Design the plate that carries turntable and deck on a four-screw lift. Datum: its centre.

Below, columns stand at (±182.5, ±155.9). From there, outward along x, each has M8 threads at 40 (±19 across) and 101 (±21 across). Screws of 30 mm pass up through the plate at the columns, and 32 mm post caps 80 further out.

On top: a slewing ring (250 spigot, balls on 330, twelve M10 on 290, first at 15°) and deck rails (30 wide, M8 at ±271, ±240).

Hung below: a reducer at (228.3, −74.2), spigot 60, M8 on a ±38 square; M5 fittings at (±138, 0), (−274, −65), (−260, −65), (−246, 41.5), (−226, 41.5). An M12x1 switch stands at (−250, 0).

The plate rises through an opening 612 x 524. Load is 1,000 kg, with 4.7 kN on the worst column. 300 a year.

All neighbours meet this piece on two parallel faces, so it stays a flat plate: 20 mm 6061-T6, laser-cut. The seats of slewing ring and reducer are routed in one set-up, because they set the distance between table gear and pinion.

The worst column pushes with 4.7 kN about 75 mm outside the ring's balls, which makes 350 Nm. If only a strip 120 mm wide carried it, the stress would be 350,000 / 8,000 = 44 MPa.

The body is 592 x 400 mm. At each end a 50 mm wide tab reaches to 510 mm across, just far enough for the rails, so the plate passes the opening. Eight 34 mm holes clear the screws and post caps. The reducer's screws are countersunk in the top, and the 250 mm bore stays open for what hangs in the middle.

The part in FreeCAD (millimetres):

```python
"""Carriage."""

import math
import FreeCAD as App
import Part
from FreeCAD import Vector

TABLE_BOX = (100, 86, 115, 60, 5, 38, 8)
MODULE = 2.5
GEAR_TEETH = 160
PINION_TEETH = 32
MESH_R = MODULE * (GEAR_TEETH + PINION_TEETH) / 2
STATION_ANGLES = (40.5, 139.5, 220.5, 319.5)  # of the four columns, round the plate's centre
CARRIAGE_Z, CARRIAGE_T = 219, 20
GUIDE_OUT = 80
CARRIER_SCREWS = [(40, -19), (40, 19), (101, -21), (101, 21)]
END_CAP = (32, 6)
CARRIAGE, CARRIAGE_BORE = (592, 400), 250
RAIL_Y, RAIL, RAIL_TAB = 240, (930, 30, 30), 50
RAIL_SCREW_X = (CARRIAGE[0] - RAIL_TAB) / 2
FLAG_X, FLAG_Y, FLAG_SCREWS = -290, -65, [(16, 0), (30, 0)]
STRAP_SCREWS = [(-138, 0), (138, 0)]
LOOP_R = 80
HANGER_AT = (-236, LOOP_R - 5)
TABLE_MODULE = 3
RING_TEETH = 140
TABLE_PINION_TEETH = 20
TABLE_MESH_R, TABLE_DRIVE_ANGLE = TABLE_MODULE * (RING_TEETH + TABLE_PINION_TEETH) / 2, -18
RING_INNER_PCD = 290
HOME_AT = (-250, 0)
TRAY_SCREW_Z = 164
LOOM_Z = 197.5
LOOM_T = 2
LOOM_HOLES = (-10, 10)
CLEAR = {3: 3.4, 4: 4.5, 5: 5.5, 6: 6.6, 8: 9, 10: 11}
SUNK = 2.24  # ISO 10642: the head is so many diameters across


def polar(r, angle):
    return (r * math.cos(math.radians(angle)), r * math.sin(math.radians(angle)))


def circle_of(d, count, first=0):
    return [polar(d / 2, first + k * 360 / count) for k in range(count)]


def square_of(half):
    return [(sx * half, sy * half) for sx in (1, -1) for sy in (1, -1)]


def up(points, z=0):
    return [App.Placement(Vector(x, y, z), App.Rotation()) for x, y in points]


def each(frames, places):
    return [frame * place for frame in frames for place in places]


def plan(places):
    return [(place.Base.x, place.Base.y) for place in places]


def around(spot, offsets):
    return [(spot[0] + u, spot[1] + v) for u, v in offsets]


SIDES = (1, -1)  # left, right
STATIONS = [App.Placement(Vector(*polar(MESH_R, a), 0),
                          App.Rotation(Vector(0, 0, 1), 180 if 90 < a < 270 else 0))
            for a in STATION_ANGLES]
TABLE_AT = polar(TABLE_MESH_R, TABLE_DRIVE_ANGLE)
HANGER = App.Placement(Vector(HANGER_AT[0], HANGER_AT[1] - LOOM_Z, CARRIAGE_Z),
                       App.Rotation(Vector(1, 0, 0), -90))  # a cable bracket under the plate
GUIDE_SPOTS = plan(each(STATIONS, up([(GUIDE_OUT, 0)])))
CARRIER_BOLTS = plan(each(STATIONS, up(CARRIER_SCREWS)))
RAIL_BOLTS = [(sx * RAIL_SCREW_X, s * RAIL_Y) for s in SIDES for sx in (1, -1)]
RING_BOLTS = circle_of(RING_INNER_PCD, 12, 15)
TABLE_BOX_SCREWS = around(TABLE_AT, square_of(TABLE_BOX[5]))
FLAG_BOLTS = around((FLAG_X, FLAG_Y), FLAG_SCREWS)
LOOM_SCREWS = up([(u, LOOM_T) for u in LOOM_HOLES], TRAY_SCREW_Z)
HANGER_BOLTS = plan(each([HANGER], LOOM_SCREWS))


def bore(shape, places, d, depth, lead_in=0):
    """Round holes under the places, with a chamfer at the mouth if asked."""
    for place in places:
        hole = Part.makeCylinder(d / 2, depth, place.Base - Vector(0, 0, depth))
        if lead_in:
            hole = hole.fuse(Part.makeCone(d / 2, d / 2 + lead_in, lead_in,
                                           place.Base - Vector(0, 0, lead_in)))
        shape = shape.cut(hole)
    return shape


def countersunk(shape, places, m, depth):
    return bore(shape, places, CLEAR[m], depth, (SUNK * m - CLEAR[m]) / 2)


CAP_WELL = END_CAP[0] + 2

# the plate, with a tab for the rails at each corner
x_out, y_mid = CARRIAGE[0] / 2, CARRIAGE[1] / 2
x_in, y_out = x_out - RAIL_TAB, RAIL_Y + RAIL[1] / 2
corners = [
    (x_out, -y_out), (x_out, y_out), (x_in, y_out), (x_in, y_mid),
    (-x_in, y_mid), (-x_in, y_out), (-x_out, y_out), (-x_out, -y_out),
    (-x_in, -y_out), (-x_in, -y_mid), (x_in, -y_mid), (x_in, -y_out),
]
outline = Part.makePolygon([Vector(x, y, 0) for x, y in corners + corners[:1]])
part = Part.Face(outline).extrude(Vector(0, 0, CARRIAGE_T))
part = part.makeFillet(10, [e for e in part.Edges if e.BoundBox.ZLength > CARRIAGE_T / 2])

part = bore(part, up(plan(STATIONS) + GUIDE_SPOTS, CARRIAGE_T), CAP_WELL, CARRIAGE_T)
part = bore(part, up([(0, 0)], CARRIAGE_T), CARRIAGE_BORE, CARRIAGE_T, 0.5)
part = bore(part, up([TABLE_AT], CARRIAGE_T), TABLE_BOX[3], CARRIAGE_T)
part = countersunk(part, up(TABLE_BOX_SCREWS, CARRIAGE_T), TABLE_BOX[6], CARRIAGE_T)
part = bore(part, up(CARRIER_BOLTS, CARRIAGE_T), CLEAR[8], CARRIAGE_T)
for m, spots in ((10, RING_BOLTS), (8, RAIL_BOLTS), (5, STRAP_SCREWS + FLAG_BOLTS + HANGER_BOLTS), (12, [HOME_AT])):
    part = bore(part, up(spots, CARRIAGE_T), m, CARRIAGE_T)

result = part
Part.show(result)
```
